The lower half of a clean-room door is a light panel in a tube frame, and this piece closes it on the chamber side. The opening is 586 wide and 832.5 high. The frame's inner face is flat all round, free for 40 mm from the opening's edge. A 4 mm honeycomb core, bonded to an outer sheet 0.8 thick, comes level with that face and is to be bonded to this piece as well. People push the panel with up to 50 N, and it is wiped daily with isopropanol, which must find no crevice. 1000 are needed a year.

A single 0.8 mm sheet of this size would give by several millimetres under 50 N at its middle. Bonded to the core, with the outer sheet on the other side, it becomes one face of a sandwich about 5.6 thick. That bends roughly 0.13 mm, leaving out shear in the core. The skin can therefore be thin: 0.8 mm stainless 304.

It is flat and larger than the opening, 606 x 852.5, so it laps the frame by 10 all round. The lap covers the joint round the core, gives the adhesive a land on the frame, and needs no close fit in the opening. It uses only a quarter of the free width.

The corners have a radius of 3, so that no point catches a wiping cloth. The rim stands 0.8 proud of the frame, and a raw laser-cut edge there could cut the hand that wipes it. So the sheet is deburred and its edges are rounded by about 0.2 before passivating. On the frame's side the rounding would leave a fine groove under the rim, so the adhesive is spread right out to the rim, and what squeezes out is wiped off flush. With no bend and no hole, it needs no other work after laser cutting.

CAD program (FreeCAD, mm):

```python
"""Inner skin."""

import FreeCAD as App
import Part
from FreeCAD import Vector

PASSAGE = 800
THIN_T = 0.8
FRAME_H = 2000
FRAME_W = 35
FRAME_GAP = 2
FRAME_SPAN = PASSAGE - 2 * FRAME_GAP
REVEAL_W, REVEAL_H = FRAME_SPAN - 2 * FRAME_W, FRAME_H - 2 * FRAME_W
DOOR_GAP = 5
STILE_W = 65
LEAF_W, LEAF_H = REVEAL_W - 2 * DOOR_GAP, REVEAL_H - 2 * DOOR_GAP
FIELD_W = LEAF_W - 2 * STILE_W
MID_RAIL_W = 125
FIELD_H = (LEAF_H - 2 * STILE_W - MID_RAIL_W) / 2  # window and lower panel alike
DOOR_SKIN_T = THIN_T
INFILL_LAP = 10

width = FIELD_W + 2 * INFILL_LAP
height = FIELD_H + 2 * INFILL_LAP

skin = Part.makeBox(width, height, DOOR_SKIN_T, Vector(-width / 2, -height / 2, 0))
corners = [e for e in skin.Edges if abs(e.CenterOfMass.z - DOOR_SKIN_T / 2) < 1e-6]
skin = skin.makeFillet(3, corners)

result = skin
Part.show(result)
```
